- Joins the foot of a 20 kg bench robot arm to four slotted rails beneath. The arm is sometimes lifted off and must return to its place.
- Datum: centre of the top face.
- Foot: it bears on a rim 231 mm square and on two flat lugs, which cover x ±65, out to y ±150. Four M14 screws at (±43, ±137) end 11 mm below the datum. Some users turn the arm a quarter turn.
- Two 8 mm pins at (0, ±131) stand 6 mm proud and locate the foot.
- Rails: 40 mm wide, centred on x ±140 and y ±140, with M6 slot nuts. Under each M14 screw, in either position of the arm, they have a notch 16 mm wide and 8 mm deep, so that no screw bottoms on a rail. The M6 heads are 10 mm across and 6 mm high.
- Loads: 130 N m of tilt; 290 N m about the vertical in a crash.
- Bench space: 360 × 360 mm. Indoors, dry.
- 200 a year.

The plate has to give threads that survive repeated removal, so it is S235 steel, laser-cut and then drilled and tapped. At 320 mm square it ends flush with the rails' outer sides.

Tilt loads the M14 screws lightly. The worst way is across the lugs, where two screws stand 43 + 115 = 158 mm from the rim's far edge: 130 / 0.158 = 820 N, or 410 N each even if the other two carried nothing. A thickness of 10 mm gives them 9 mm of thread below the chamfer. Overtightened, this thread strips at about 60 kN, before a stainless screw of class 70 breaks at about 80 kN. So the screws are set with a torque wrench to 50 N m, which pulls about 50 / (0.2 × 0.014) = 18 kN in each. A second set of four threads, a quarter turn round, serves the other position. That one has no pins, so the arm must be taught afresh there.

Ten M6 screws hold the rails. Four of them, at (±64, ±140), lie partly under the lugs, so the heads are sunk. The counterbores are 6.5 mm deep, which puts the heads 0.5 mm below the surface and leaves 3.5 mm of steel under them.

The pin holes are reamed to 7.98 mm, so the pins press in and stay when the arm is lifted. The corners are cut off by 10 mm.

The part in OpenSCAD (millimetres):

```openscad
// Stand plate. The origin is the centre of the underside; the brief's datum, on the top face, is at z = 10.

$fn = 96;
eps = 0.01;

PRESS = 0.02;
CLEAR = 6.6;        // M6
COUNTERBORE = 11;   // M6
STAND = 320;
STAND_T = 10;
STAND_CORNER = 10;
RAIL = 40;
RAIL_AT = (STAND - RAIL) / 2;
RAIL_SCREW = 116;
CROSS_SCREW = 64;   // the cross rails' screws lie half under the lugs
STAND_GRIP = 3.5;
BOLT_X = 43;
BOLT_Y = 137;
BOLT = 14;
BOLT_CHAMFER = 1;   // the chamfer leaves 9 mm of thread
BASE_PIN = 8;
BASE_PIN_Y = 131;

function corners(x, y) = [[x, y], [-x, y], [-x, -y], [x, -y]];

RAIL_SCREWS = [for (x = [-RAIL_AT, RAIL_AT], y = [-RAIL_SCREW, 0, RAIL_SCREW]) [x, y]];
CROSS_SCREWS = corners(CROSS_SCREW, RAIL_AT);
BASE_PINS = [[0, -BASE_PIN_Y], [0, BASE_PIN_Y]];

module at(spots) {
    for (p = spots) translate(p) children();
}

module through_hole(d) {
    translate([0, 0, -eps]) cylinder(d = d, h = STAND_T + 2 * eps);
}

module screw_hole() {
    through_hole(CLEAR);
    translate([0, 0, STAND_GRIP]) cylinder(d = COUNTERBORE, h = STAND_T - STAND_GRIP + eps);
}

module bolt_hole() {
    through_hole(BOLT);
    translate([0, 0, STAND_T - BOLT_CHAMFER])
        cylinder(r1 = BOLT / 2, r2 = BOLT / 2 + BOLT_CHAMFER + eps, h = BOLT_CHAMFER + eps);
}

module blank() {
    linear_extrude(STAND_T) hull() {
        square([STAND, STAND - 2 * STAND_CORNER], center = true);
        square([STAND - 2 * STAND_CORNER, STAND], center = true);
    }
}

difference() {
    blank();
    at(concat(RAIL_SCREWS, CROSS_SCREWS)) screw_hole();
    // the arm can stand either way round
    at(concat(corners(BOLT_X, BOLT_Y), corners(BOLT_Y, BOLT_X))) bolt_hole();
    // reamed
    at(BASE_PINS) through_hole(BASE_PIN - PRESS);
}
```
